A small drone has a control key in each side of its body, and 1,000,000 keys are needed a year. The key passes a fingertip's push to a switch inside: 3 N in use, 20 N by mistake. Take as datum the outside face of the body wall at the key's middle. The wall is 0.9 mm thick and leans outward toward its top, 17° from upright. Its hole has round ends, is 7.9 mm long and 3.7 mm high, and runs level through the wall. The switch's soft plunger is 1.4 mm across; its tip lies 3.3 mm inward and 0.6 mm above the datum, and it gives way by 0.5 mm. The key goes in from inside, moves square to the wall, and must neither fall out nor press the switch at rest.

The key must slide freely in a leaning wall and stay captive. I mould it in PC-ABS, which stands skin and knocks.

Its head is 7.4 x 3.2 mm. That leaves 0.25 mm at each end; the height needs its play because the key moves square to the wall while the hole runs level. The head stands 0.3 mm proud with a 0.3 mm edge radius, so a finger finds it. At full travel, 0.54 mm, it lies 0.24 mm below the surface.

Behind the wall, a flange of 8.8 x 4.6 mm and 0.9 mm thick cannot pass the hole. It also gives the mould a flat parting face.

A stem 1.5 mm across at its tip ends 3.2 mm behind the wall's face. The stem leans, so its lower edge lies 3.2 cos 17° + 0.75 sin 17° = 3.28 mm inward, 0.02 mm short of the plunger's tip. The flange has 0.05 mm to move out before it meets the wall, which leaves 0.07 mm free there. A stem that ended at 3.3 mm would reach 3.38 mm inward, and would press the plunger by 0.03 mm at rest even with the flange on the wall. A mistaken push of 20 N puts 20 / 1.77 = 11 MPa on the stem. Bending comes on top, because the key leans to the plunger, so this has to be tested.

The part in CadQuery (millimetres):

```python
"""Side button. The origin is the datum on the wall's outside face; z points outward, square to the leaning wall."""

import cadquery as cq

DRAFT = 1.0
WALL = 0.9
BUTTON_SIZE = (7.4, 3.2)
BUTTON_PROUD = 0.3
BUTTON_STEM = 3.2  # the stem leans, and its lower edge must stay clear of the plunger at rest


def level(z):
    return cq.Workplane("XY", origin=(0, 0, z))


def stadium(size, grow, plane):
    return plane.slot2D(size[0] + 2 * grow, size[1] + 2 * grow)


button = (
    stadium(BUTTON_SIZE, 0, level(-WALL - 0.05))
    .extrude(WALL + 0.05 + BUTTON_PROUD)
    .faces(">Z")
    .edges()
    .fillet(0.3)
)
flange = stadium(BUTTON_SIZE, 0.7, level(-WALL - 0.05)).extrude(-0.9)

# An upright pin, 1.5 across at its free end, that widens toward the flange by its draft.
stem = level(-BUTTON_STEM).circle(1.5 / 2).extrude(BUTTON_STEM - WALL - 0.5, taper=-DRAFT)

result = button.union(flange).union(stem)
```
